The rear wall of a fan housing is only 1.5 mm steel, yet it holds a motor and the carrying handle. A part inside the wall must spread both loads. 4,000 a year.

Datum: fan axis; x to the right, seen from the front.

- Motor: 8 kg, outside the wall, on a 140 mm flange. Four M8 bolts on a 115 mm circle, at 45°, enter from inside. Head and spring washer stand 7.3 mm high, and the washer is 14.8 mm across.
- The fan's hub, 33.6 mm across, turns through the middle.
- Handle: two M8 studs at x = -44 and 16, 124 mm above the axis, anchored in this part. Its 90 mm flange bears outside the wall.
- The handle is snatched up with 300 N, 88 mm behind the wall.
- The wall is flat inside up to 165 mm above the axis.
- The fan's rearmost points turn 13.5 mm in front of the wall and need 3 mm of air.

Depth settles the thickness. Of the 13.5 mm, bolt heads take 7.3 and running clearance 3, which leaves 3.2 mm. So it is a 3 mm plate, and I choose S355 because it can't be thicker.

The outline is the hull of two circles. One, 140 mm across, matches the motor flange and holds the bolt washers fully. The other, 80 mm across, surrounds the studs and ends 164 mm above the axis, still on flat wall. The straight sides between them lead the motor's weight directly to the handle.

Snatched up, the handle tips with 300 x 88 = 26.4 N m. The flange bears on flat wall up to 41 mm above the studs, so each stud pulls about 320 N, which the plate spreads over the thin wall.

A 42 mm hole clears the hub by 4.2 mm all round, and four 9 mm holes take the motor bolts. The plate is laser cut and spot welded to the wall. The studs are welded on, and they and the bolt seats are masked for the powder coat.

The model, in FreeCAD:

```python
"""Backing plate. It lies inside the rear shell, and leads the motor's weight to the handle's studs."""

import math

import FreeCAD as App
import Part
from FreeCAD import Vector

AXIS_Z = 210
PLATE = 3
M8_CLEAR = 9
FRAME_X = -14
BACKING_TOP_D = 80
HUB_HOLE_D = 42
MOTOR_D = 140
MOTOR_PCD = 115
HANDLE_Z = 334


def on_circle(center, diameter, angle):
    return Vector(
        center.x + diameter / 2 * math.cos(angle),
        center.y + diameter / 2 * math.sin(angle),
        0,
    )


motor = Vector(0, 0, 0)
top = Vector(FRAME_X, HANDLE_Z - AXIS_Z, 0)

# The two straight sides are the outer tangents of the motor and top circles
axis = math.atan2(top.y, top.x)
spread = math.acos((MOTOR_D - BACKING_TOP_D) / 2 / top.Length)
right, left = axis - spread, axis + spread

motor_right = on_circle(motor, MOTOR_D, right)
motor_left = on_circle(motor, MOTOR_D, left)
top_right = on_circle(top, BACKING_TOP_D, right)
top_left = on_circle(top, BACKING_TOP_D, left)

outline = Part.Wire([
    Part.LineSegment(motor_right, top_right).toShape(),
    Part.Arc(top_right, on_circle(top, BACKING_TOP_D, axis), top_left).toShape(),
    Part.LineSegment(top_left, motor_left).toShape(),
    Part.Arc(motor_left, on_circle(motor, MOTOR_D, axis + math.pi), motor_right).toShape(),
])
plate = Part.Face(outline).extrude(Vector(0, 0, PLATE))

holes = [Part.makeCylinder(HUB_HOLE_D / 2, PLATE, motor)]
for angle in (45, 135, 225, 315):
    center = on_circle(motor, MOTOR_PCD, math.radians(angle))
    holes.append(Part.makeCylinder(M8_CLEAR / 2, PLATE, center))

result = plate.cut(holes)
Part.show(result)
```
